If a fire robot fails inside a burning building, a winch drags it out by two shackles at the nose or two at the tail. This is the eye for one shackle; 160 a year.

- Pull: 2100 N, level, possibly while everything is still very hot.
- It is welded upright on a base plate 76 x 100 x 8, which lies on a hull slope of 45°. Four M10 bolt heads, 16 across flats, sit on the plate at ±25 across and ±36 along.
- The shackle pin is 12 thick. Its axis runs across the plate, 42 above the plate's underside and 24 from its middle toward the robot's end.
- The shackle's jaws are 22 apart inside, and the bow must swing freely round the end.

Hot steel keeps little of its strength, so I want the stress very low. The lug is stainless 304, 20 thick, which fills the shackle's 22 jaws with 1 to spare on each side and stops the shackle from cocking. It also stands nearly 6 clear of the bolt heads.

The outline is a wedge, laser-cut from plate. It is 84 long at the weld and rises toward the eye, so most of the metal lies behind the pull. Its tip is rounded to 17, and the bow swings past it freely.

The hole is drilled to 12.5. Across the line of pull the thinner side of the eye is about 8 wide. Half the load there gives 1050 / (8 x 20) = 7 MPa.

CAD program (FreeCAD, mm):

```python
"""Tow lug."""

import FreeCAD as App
import Part
from FreeCAD import Vector

LUG_BASE_T = 8
LUG_T = 20
LUG_EYE = (24, 42)
LUG_HOLE = 12.5


def round_corner(shape, y, z, radius):
    """Round the edge that runs along X through (y, z)."""
    corner = Vector(0, y, z)
    edges = [e for e in shape.Edges if e.CenterOfMass.distanceToPoint(corner) < 0.001]
    return shape.makeFillet(radius, edges)


def make_tow_lug():
    corners = [(-42, LUG_BASE_T), (42, LUG_BASE_T), (42, LUG_EYE[1] + 28), (-42, LUG_BASE_T + 8)]
    points = [Vector(-LUG_T / 2, y, z) for y, z in corners]
    lug = Part.Face(Part.makePolygon(points + points[:1])).extrude(Vector(LUG_T, 0, 0))
    lug = round_corner(lug, *corners[2], 17)
    lug = round_corner(lug, *corners[3], 3)
    eye = Part.makeCylinder(LUG_HOLE / 2, LUG_T + 2, Vector(-LUG_T / 2 - 1, *LUG_EYE), Vector(1, 0, 0))
    return lug.cut(eye)


result = make_tow_lug()
Part.show(result)
```
